- Side wall between a cabinet's drum bay, with the gas compartment above it, and the service column beside them.
- It closes a frame opening 698.5 mm deep and 1,738 high, flush with the frame on the bay side. The frame's tubes are 50 thick.
- Hoses and cables cross it in rubber grommets, made for 32 mm holes and 27 inside. Positions are from the opening's lower front corner, back and up:
  - 408.5, 1,473: four hoses of 8 and one of 6;
  - 658.5, 1,588: three cables of 4;
  - 638.5, 163: five cables of 4 and one of 5.
- The bay's ceiling meets it at 1,413.
- A bracket with a leg 260 high holds a parked dispense head: allow 100 N, 120 out from the wall.
- Isopropyl alcohol vapour, seldom liquid; 15 to 30 °C.
- 60 a year, so no dies of its own.

A large, lightly loaded wall calls for thin sheet with stiff edges. The parked head pulls at the top of its bracket with only 100 × 120 / 260 = 46 N.

The liner is 1.2 mm 304, laser-cut and folded into a shallow pan. 304 is enough where solvent arrives mostly as vapour. All four edges are turned back 20 mm, with an inside radius of 3. The flanges keep the long edges straight, and they lie along the frame's tubes, where they are welded. As they point toward the service column, the face stays flush on the drum side. A pan exactly as large as the opening, 698.5 × 1,738, would have no play to go in. So it is 1 mm smaller each way, 697.5 × 1,737, which leaves 0.5 at each edge for the weld to fill.

Three 32 mm holes are cut with the outline. The largest bundle, five hoses, measures about 21 mm across and passes the grommet's 27 mm bore. Two holes open above the bay's ceiling and one near its floor, so gas hoses and drum-bay cables each have a way of their own. The rearmost hole's edge is 23.5 mm from the liner's edge, clear of the bend, and its grommet sits on flat sheet.

CAD program (CadQuery, mm):

```python
"""Right liner.

The origin is the middle of its drum-side face: x runs toward the cabinet's front, y up and z into the drum bay.
The places among the constants count from the cabinet's front and from the floor.
"""

import math

import cadquery as cq

TOP = 2100
TUBE = 50
SKIN = 1.5
LINER = 1.2
SILL = 312
PARTITION = 750
EAVES = TOP - TUBE
INSIDE = SKIN + TUBE  # front edge of the opening, from the cabinet's front
LONG_BEND = 3
LINER_PLAY = 1  # the pan is so much smaller than its opening, each way
HOSE_WAY_Y = 460
CABLE_WAY_Y = 690
LACING_HEIGHT = 30
LARGE_GROMMET = 32
LINER_GROMMETS = {"hose": (HOSE_WAY_Y, 1785), "upper cable": (PARTITION - LACING_HEIGHT - 10, 1900), "lower cable": (CABLE_WAY_Y, 475)}


def flange(out, along, t, depth, radius):
    """Flange folded down at x = out, with its bend and the ears that close the corners."""
    outer = radius + t
    ear = outer - t - 0.2
    half = along - outer
    c = math.sqrt(0.5)
    bend = (
        cq.Workplane("XZ", origin=(out - outer, 0, -outer))
        .moveTo(radius, 0)
        .lineTo(outer, 0)
        .threePointArc((outer * c, outer * c), (0, outer))
        .lineTo(0, radius)
        .threePointArc((radius * c, radius * c), (radius, 0))
        .close()
        .extrude(half, both=True)
    )
    lip = cq.Workplane("XY").box(t, 2 * (half + ear), depth - outer).translate((out - t / 2, 0, -(depth + outer) / 2))
    return bend.union(lip)


def folded(w, h, t, depth, d, at, radius):
    """Sheet of w x h over its outsides, face on z = 0, with flanges folded down on all four sides and holes of diameter d."""
    outer = radius + t
    piece = (
        cq.Workplane("XY")
        .rect(w - 2 * outer, h - 2 * outer)
        .pushPoints(at)
        .circle(d / 2)
        .extrude(-t)
    )
    for side in range(4):
        out, along = (h / 2, w / 2) if side % 2 else (w / 2, h / 2)
        piece = piece.union(flange(out, along, t, depth, radius).rotate((0, 0, 0), (0, 0, 1), 90 * side))
    return piece


ways = [((INSIDE + PARTITION) / 2 - y, z - (SILL + EAVES) / 2) for y, z in LINER_GROMMETS.values()]

result = folded(PARTITION - INSIDE - LINER_PLAY, EAVES - SILL - LINER_PLAY, LINER, 20, LARGE_GROMMET, ways, LONG_BEND)
```
